Design the cover under a cleaning robot's front half; it also supports the battery. Datum: floor, midway between the wheels; nose at −y. Millimetres.

- Chassis underside z 20; 2.9 screws at (±68, −63), (±152, −33), (72, −120), (−26, −116).
- Battery, 135 × 38, 0.41 kg: centre (13.5, −89), underside z 15.
- Bumper above: radius 170, lower edge z 22, ends at y −12.
- Caster sweeps radius 24 about (0, −134).
- Brush hub, 11 across, swings on radius 43.2 about (−76, −127), from 143° to 188°.
- Cliff sensors, 14 × 8, down to z 13.5: radius 154.5 at 213°, 249°, 291°, 327°.
- Speaker: (100, −105).
- Keep clear: roller, x −98 to 95 behind y −56; wheels, |x| 101 to 144 behind −42; their arms, |x| 122 to 144 behind −60.

Keep 10 mm off the floor. Grounding may press up with 35 N. 50,000 yearly.

The battery's underside sets the inner floor at z 15. With a 2 mm wall the cover's flat bottom lies at z 13, 3 mm better than the clearance asked for.

I mould it as a shallow dish in ABS. Its edge slopes up from radius 162.5 to 169.5 mm, so a sill meets a ramp instead of an upright wall. The rim ends at z 21.7, just under the moving bumper.

At the six screws, 10.5 mm bosses rise to the chassis at z 20. They carry a grounding load straight into it. Each is recessed from below, so no screw head stands out to catch on a sill.

The cut-outs follow what moves or looks through. The caster gets a 50 mm circle, the brush an arc-shaped slot 13 mm wide that runs out through the rim, as the hub swings out to radius 178 mm, and each cliff sensor a 16 × 10 mm window. A 16 mm hole lets the speaker be heard. The back edge steps round the roller, wheels and arms.

CAD program (CadQuery, mm):

```python
"""Bottom cover."""

import math
import cadquery as cq


def polar(r, angle, at=(0, 0)):
    return at[0] + r * math.cos(math.radians(angle)), at[1] + r * math.sin(math.radians(angle))


def both(*spots):
    """Each spot, and its twin across the middle plane."""
    return [(side * x, y) for x, y in spots for side in SIDES]


SIDES = (1, -1)
WALL = 2
DRAFT = 1
CLEAR = 3.2
BODY_R = 170
PAN_Z = 13
FLOOR_Z = 20
FLOOR_TOP = 22
BUMPER_END_Y = -12
PAN_SCREWS = [*both((68, -63), (152, -33)), (72, -120), (-26, -116)]
CLIFF_R, CLIFF_ANGLES = 154.5, (291, 249, 327, 213)  # the front pair looks down 23 mm ahead of the caster
SPEAKER = (100, -105)
MODULE = 0.8
PINION_T = 10
STEP_T = 38
OUTPUT_T = 42
STAGE = MODULE * (PINION_T + STEP_T) / 2
ARM = 2 * STAGE + MODULE * (PINION_T + OUTPUT_T) / 2
WHEEL_D = 70
TRACK = 225
CASE_X = TRACK / 2 + 10
PIVOT_Z = 38
ARM_DIP = math.degrees(math.asin((PIVOT_Z - WHEEL_D / 2) / ARM))
PIVOT_Y = -ARM * math.cos(math.radians(ARM_DIP))
WELL_X1 = 144.3
CASTER = (0, -134)
CASTER_TRAIL = 13
CASTER_D = 22
ROLLER_Y = -16
HOOD_END = -94
SKIRT_Z = 6
ROLLER_LID_X = 92.6
GUARD_RAMP = [(-35, SKIRT_Z - WALL), (-41.5, 6.5), (-56, 14.5)]  # y and z of its underside; its nose lies above the bottom cover's
BRUSH_PIVOT = (-76, -127)
BRUSH_OUT = 188
BRUSH_SWING = 45
BRUSH_IN = BRUSH_OUT - BRUSH_SWING
BRUSH_MODULE = 0.6
BRUSH_STAGE = BRUSH_MODULE * (PINION_T + STEP_T) / 2
BRUSH_ARM = 3 * BRUSH_STAGE


def narrowing(height):
    """How far a drafted wall leans in over a height."""
    return height * math.tan(math.radians(DRAFT))


def turned(profile):
    """A profile of (radius, height) turned about the z axis."""
    return cq.Workplane("XZ").polyline(profile).close().revolve(360, (0, 0, 0), (0, 1, 0))


def drafted_discs(d, spots, a, b):
    """Round prisms from a to b, true at a and narrower toward b."""
    height = abs(b - a)
    cone = cq.Solid.makeCone(d / 2, d / 2 - narrowing(height), height, cq.Vector(0, 0, a), cq.Vector(0, 0, b - a))
    return cq.Workplane("XY").pushPoints(spots).eachpoint(lambda loc: cone.moved(loc))


def opening(x0, x1, y0, y1):
    """A rectangular cutter, true at the floor's top and narrower toward the pan."""
    depth = FLOOR_TOP - PAN_Z
    w, h, lean = abs(x1 - x0), abs(y1 - y0), 2 * narrowing(depth)
    return (
        cq.Workplane("XY", origin=((x0 + x1) / 2, (y0 + y1) / 2, FLOOR_TOP))
        .rect(w, h)
        .workplane(offset=-depth)
        .rect(w - lean, h - lean)
        .loft(ruled=True)
    )


def brush_slot(width):
    """The arc along which the brush's shaft swings."""
    top = width / 2
    bottom = top - narrowing(FLOOR_TOP - PAN_Z)
    arc = (
        cq.Workplane("XZ")
        .polyline([
            (BRUSH_ARM - bottom, PAN_Z),
            (BRUSH_ARM + bottom, PAN_Z),
            (BRUSH_ARM + top, FLOOR_TOP),
            (BRUSH_ARM - top, FLOOR_TOP),
        ])
        .close()
        .revolve(BRUSH_SWING, (0, 0, 0), (0, 1, 0))
        .rotate((0, 0, 0), (0, 0, 1), BRUSH_IN)
        .translate((*BRUSH_PIVOT, 0))
    )
    return arc.union(drafted_discs(width + 0.4, [polar(BRUSH_ARM, BRUSH_IN, BRUSH_PIVOT)], FLOOR_TOP, PAN_Z))


inside = PAN_Z + WALL
cover = turned([(0, PAN_Z), (BODY_R - 7.5, PAN_Z), (BODY_R - 0.5, FLOOR_TOP - 0.3), (0, FLOOR_TOP - 0.3)])
cover = cover.cut(turned([(0, inside), (BODY_R - 8.4, inside), (BODY_R - 2.8, FLOOR_TOP), (0, FLOOR_TOP)]))

# Open back, wheel wells, roller and brush slot
clear_of_wheels = opening(-CASE_X, CASE_X, ROLLER_Y - 29, 0)
for s in SIDES:
    clear_of_wheels = clear_of_wheels.union(opening(s * (CASE_X - 2), s * (WELL_X1 + 2), PIVOT_Y - 2, 0))
clear_of_wheels = clear_of_wheels.union(opening(HOOD_END - 6, ROLLER_LID_X + 4, GUARD_RAMP[-1][0] - 1.3, 0))
cover = (
    cover.cut(opening(-200, 200, BUMPER_END_Y, 200).union(clear_of_wheels))
    .cut(brush_slot(13))
)

# Screw posts
cover = (
    cover.union(drafted_discs(10.5, PAN_SCREWS, inside, FLOOR_Z))
    .cut(drafted_discs(7, PAN_SCREWS, PAN_Z, FLOOR_Z - WALL))
    .cut(cq.Workplane("XY", origin=(0, 0, PAN_Z)).pushPoints(PAN_SCREWS).circle(CLEAR / 2).extrude(FLOOR_Z - PAN_Z))
)

# Caster, speaker and cliff sensor windows
pan = cq.Workplane("XY", origin=(0, 0, PAN_Z))
cover = (
    cover.cut(pan.pushPoints([CASTER]).circle((2 * CASTER_TRAIL + CASTER_D + 2) / 2).extrude(WALL))
    .cut(pan.pushPoints([SPEAKER]).circle(16 / 2).extrude(WALL))
)
cliff_window = (
    cq.Workplane("XY")
    .box(10, 16, WALL, centered=(True, True, False))
    .edges("|Z")
    .fillet(1.5)
    .translate((CLIFF_R, 0, PAN_Z))
)
for a in CLIFF_ANGLES:
    cover = cover.cut(cliff_window.rotate((0, 0, 0), (0, 0, 1), a))

result = cover
```
